Along the left side of a plate washer, under its deck, one part supports the carrier's left edge and steadies the lift column. Millimetres: x from the rear, y from the left, z from the bench.

- Stands on the floor, z 9.5; M3 screws from below at x 165, 236, 307, y 14.
- Four M4 set screws at x 136, 208, 280, 334, y 15 carry the gliding carrier at z 87. Their lock nuts are turned from below by a socket spanner through 11.5 mm floor holes.
- The column's cheek has its face at y 26, from z 53 up, with M3 threads at x 21, 31, 83, 93, z 61.
- A hand's 50 N on the needle head, 196.5 ahead of the rear panel, gives up to 9.8 N m at the column.
- Room: deck underside z 78, pump at y 29, side wall at y 4.5. A waste hose runs below z 31 behind x 80.
- Salt water may reach it.
- 1,500 a year.

The set screws need a shelf near the deck, and the column needs a brace reaching far back. One piece of 3 mm stainless 304, laser-cut and folded twice, gives both, and it withstands splashes of salt water. Salt that stands in a joint or dries on the steel can still pit it, so after a spill under the deck the rail must be wiped with fresh water.

It is a channel, open to the left, 222 mm long and 66.5 high. The top flange at z 76 is tapped M4 for the set screws, which 3 mm gives 3 / 0.7 = 4 turns; lock nuts back them up. The foot is cut into three tabs, 24 mm wide, so the spanner can reach the nuts between and beside them.

From the web a flat tongue runs back to x 14 and is screwed to the column's cheek. Its lower edge at z 38 clears the waste hose. It stands upright, so the column's moment bends it across its 31.5 mm height. Even if it took all of it, the stress at a screw hole would be 9,825 / 433 mm³ = 23 MPa, against about 205 MPa yield. The web has three windows.

The part in FreeCAD (millimetres):

```python
"""Side rail."""

import FreeCAD as App
import Part
from FreeCAD import Vector

UP = Vector(0, 0, 1)
DOWN = Vector(0, 0, -1)
M3_CLEAR = 3.4
GLIDE_X = (136, 208, 280, 334)
GLIDE_Y = 15
SHEET_T = 1.5
BRACKET_T = 3
FLOOR_UNDER = 8
FLOOR_Z = FLOOR_UNDER + SHEET_T
SIDE_X, SIDE_Y, SIDE_Z, SIDE_TAB, SIDE_HOLES = (124, 346), (8, 26), 76, 24, [(x, 14) for x in (165, 236, 307)]
TONGUE_X, TONGUE_Z = 14, 38  # the side rail reaches back to the lift bracket's cheek, and takes the column's moment
CHEEK_SCREWS = [(x, 61) for x in (21, 31, 83, 93)]


def about(middle, size):
    return middle - size / 2, middle + size / 2


def block(x, y, z):
    """A block between limits."""
    return Part.makeBox(x[1] - x[0], y[1] - y[0], z[1] - z[0], Vector(x[0], y[0], z[0]))


def bent(solid, r):
    """Round the two long edges along x on the +y side."""
    middle = solid.CenterOfMass.y
    return solid.makeFillet(r, [e for e in solid.Edges if e.BoundBox.XLength > 1 and e.CenterOfMass.y > middle])


def sheet_taps(points, along, t, d=3):
    return [Part.makeCylinder(d / 2, t, Vector(*p), along) for p in points]


SIDE_TAPS = sheet_taps([(x, y, FLOOR_Z) for x, y in SIDE_HOLES], UP, BRACKET_T) + sheet_taps([(x, GLIDE_Y, SIDE_Z) for x in GLIDE_X], DOWN, BRACKET_T, 4)

web, clear = (SIDE_Y[1] - BRACKET_T, SIDE_Y[1]), 2 * BRACKET_T + 0.5
outside = bent(block(SIDE_X, SIDE_Y, (FLOOR_Z, SIDE_Z)), 2 * BRACKET_T)
inside = bent(block(SIDE_X, (SIDE_Y[0], web[0]), (FLOOR_Z + BRACKET_T, SIDE_Z - BRACKET_T)), BRACKET_T)
rail = outside.cut(inside)
rail = rail.fuse(block((TONGUE_X, SIDE_X[0]), web, (TONGUE_Z, SIDE_Z - clear))).removeSplitter()

cuts = []
ends = [SIDE_X[0], *[v for x, _ in SIDE_HOLES for v in about(x, SIDE_TAB)], SIDE_X[1]]
for x in zip(ends[::2], ends[1::2]):  # the foot is three tabs, clear of the glide nuts' socket
    cuts.append(block(x, SIDE_Y, (FLOOR_Z, FLOOR_Z + clear)))
for x, z in CHEEK_SCREWS:
    cuts.append(Part.makeCylinder(M3_CLEAR / 2, BRACKET_T, Vector(x, web[0], z), Vector(0, 1, 0)))
for x in (190, 250, 310):
    window = block(about(x, 48), web, about((FLOOR_Z + SIDE_Z) / 2, 30))
    cuts.append(window.makeFillet(8, [e for e in window.Edges if e.BoundBox.YLength > 1]))
cuts += SIDE_TAPS

result = rail.cut(cuts).removeSplitter()
Part.show(result)
```
